Please design the lower, outer half of a telescopic prop that holds up a conveyor's incline. A 30 mm square tube slides in it. The prop hinges at the bottom on an M8 bolt, between bracket plates 37.4 mm apart that also hold a 1 mm friction washer on each side. Measure from the bolt's axis.

The sliding tube's lower end travels from 6 to 246 mm. It carries a stop screw 20 mm above that end, with an 8.5 mm head on the rear face, which must end the upward travel. A hand knob with an M10 stud clamps the sliding tube from the left at 300 mm. The prop carries 410 N along its length, and the sliding tube's top fitting, 360 mm above that tube's lower end, needs 25 mm of finger room under it when it is right down. 300 a year.

A 35 x 35 x 2 mm tube leaves a 31 mm bore, so the 30 mm tube slides with 1 mm of play. It is S355, cold drawn, because a weld bead inside would catch the sliding tube.

The tube runs from 12 mm below the bolt to 340 mm above it. The top fitting comes down to 366 mm, which leaves 26 mm for fingers, less any weld bead under the fitting. At full travel 340 − 246 = 94 mm of overlap remains.

The rear face has a milled slot, 10 mm wide, from 18 to 270 mm. The stop screw's head runs in it and meets the upper end when the sliding tube's end is at 246 mm.

At the hinge, 12.2 mm holes take a welded spacer, so the bolt can be tightened without squeezing the walls. Their countersinks hold the weld, which is dressed flush for the friction washers. A 2 mm wall can't hold an M10 thread, so a 12.5 mm hole at 300 mm locates a weld nut. Zinc plating comes after welding.

CAD program (FreeCAD, mm):

```python
"""Left outer tube."""

import FreeCAD as App
import Part
from FreeCAD import Vector

POINT = 0.3  # length of a drill's point, in diameters
WALL, INSIDE_R = 2, 1
SLOT_W = 10
OUTER, OUTER_L, TAIL = 35, 340, 12  # lengths above and below the pivot
KNOB_AT = 300
PILOT_D = 12.5
STOP_SLOT = (18, 270)
SPACER_HOLE = 12.2
WELD_SINK = 15
SIDES = (1, -1)  # left (+y), right


def sunk(normal, points, d, depth, head=0):
    """Holes into a face: mouth, outward normal, diameter, depth, countersink."""
    return [(point, normal, d, depth, head) for point in points]


def drill(shape, holes):
    for point, normal, d, depth, head in holes:
        inward = normal * -1
        tools = [
            Part.makeCylinder(d / 2, depth, point, inward),
            Part.makeCone(d / 2, 0, POINT * d, point + inward * depth, inward),
        ]
        if head:
            tools.append(Part.makeCone(head / 2, 0, head / 2, point, inward))
        for tool in tools:
            shape = shape.cut(tool)
    return shape


def rounded_bar(w, h, r, start, end):
    bar = Part.makeBox(w, h, end - start, Vector(-w / 2, -h / 2, start))
    middle = (start + end) / 2
    corners = [e for e in bar.Edges if abs(e.CenterOfMass.z - middle) < 0.001]
    return bar.makeFillet(r, corners)


def tube(w, h, start, end, wall=WALL):
    outside = rounded_bar(w, h, wall + INSIDE_R, start, end)
    inside = rounded_bar(w - 2 * wall, h - 2 * wall, INSIDE_R, start, end)
    return outside.cut(inside)


def slot(low, high, width, length):
    """Upright slot on the YZ plane, extruded along +x."""
    r = width / 2
    a, b = Vector(0, -r, low + r), Vector(0, -r, high - r)
    c, d = Vector(0, r, high - r), Vector(0, r, low + r)
    wire = Part.Wire([
        Part.LineSegment(a, b).toShape(),
        Part.Arc(b, Vector(0, 0, high), c).toShape(),
        Part.LineSegment(c, d).toShape(),
        Part.Arc(d, Vector(0, 0, low), a).toShape(),
    ])
    return Part.Face(wire).extrude(Vector(length, 0, 0))


PIVOT_HOLES = [(Vector(0, s * OUTER / 2, 0), Vector(0, s, 0), SPACER_HOLE, 4 * WALL, WELD_SINK) for s in SIDES]
KNOB_HOLES = {s: sunk(Vector(0, s, 0), [Vector(0, s * OUTER / 2, KNOB_AT)], PILOT_D, 4 * WALL) for s in SIDES}
side = 1

outer = tube(OUTER, OUTER, -TAIL, OUTER_L)
outer = outer.cut(slot(STOP_SLOT[0], STOP_SLOT[1], SLOT_W, OUTER))
outer = drill(outer, PIVOT_HOLES + KNOB_HOLES[side])

result = outer.removeSplitter()
Part.show(result)
```
